- Grips the rear edge of a tricycle's seat and carries the foot of a display arm.
- Datum: the arm's upright swivel axis, at the level of the seat's top.
- The seat's edge is 22 mm behind the axis, and its skirt hangs 26 mm down.
- A 2 mm rubber packing lies on the seat, 30 mm wide, from 13 mm behind the axis to 33 ahead.
- An aluminium block with the arm's socket sits on top. It straddles this part with a 30.3 mm channel and is held by two M5 screws, 18 mm ahead of and behind the axis.
- From below, an M8 hand screw on the axis presses a pad, 10 mm thick, against a face 3.5 mm below the seat's top.
- The arm's moment is 8 N m in any direction.
- Yearly need: one.

To keep the clamp from tipping over the packing's near edge, the screw must give 8 N m / 13 mm = 615 N. I design for 1 kN.

A C folded from one strip needs no welds. The screw's line lies 40 mm from the middle of the back, so the back sees 40 N m. A section of 30 × 7.94 mm has 315 mm³, giving 127 MPa. S355 leaves ample reserve, and the thickness takes the M5 and M8 threads directly.

The back stands 36 mm behind the axis, 14 mm clear of the seat's edge. Inside radii of 15 mm leave the top jaw flat where the rear M5 screw enters. The opening is 62 mm, so about 34 mm remains below the skirt and the lowered pad can pass under it. The top jaw reaches 34 mm ahead of the axis to cover the packing; the foot only needs 14 mm round its thread.

The part in CadQuery (millimetres):

```python
"""Clamp frame. z = 0 is the underside of the top jaw."""

import cadquery as cq

CLAMP_T, CLAMP_W, CLAMP_R, CLAMP_OPEN = 7.94, 30, 15, 62
CLAMP_BACK, CLAMP_TOP_REACH, CLAMP_FOOT_REACH = 36, 34, 14  # from the swivel axis
BLOCK_SCREW = 18
SIDES = (-1, 1)

frame = (
    cq.Workplane("XZ")
    .polyline([
        (CLAMP_TOP_REACH, 0),
        (CLAMP_TOP_REACH, CLAMP_T),
        (-CLAMP_BACK - CLAMP_T, CLAMP_T),
        (-CLAMP_BACK - CLAMP_T, -CLAMP_OPEN - CLAMP_T),
        (CLAMP_FOOT_REACH, -CLAMP_OPEN - CLAMP_T),
        (CLAMP_FOOT_REACH, -CLAMP_OPEN),
        (-CLAMP_BACK, -CLAMP_OPEN),
        (-CLAMP_BACK, 0),
    ])
    .close()
    .extrude(CLAMP_W / 2, both=True)
)
frame = frame.edges("|Y").edges(">>X[1]").fillet(CLAMP_R)
frame = frame.edges("|Y").edges("<X").fillet(CLAMP_R + CLAMP_T)

block_holes = (
    cq.Workplane("XY", origin=(0, 0, CLAMP_T))
    .pushPoints([(s * BLOCK_SCREW, 0) for s in SIDES])
    .circle(5 / 2)
    .extrude(-(CLAMP_T + 1))
)
foot_hole = (
    cq.Workplane("XY", origin=(0, 0, -CLAMP_OPEN))
    .circle(8 / 2)
    .extrude(-(CLAMP_T + 1))
)

result = frame.cut(block_holes).cut(foot_hole)
```
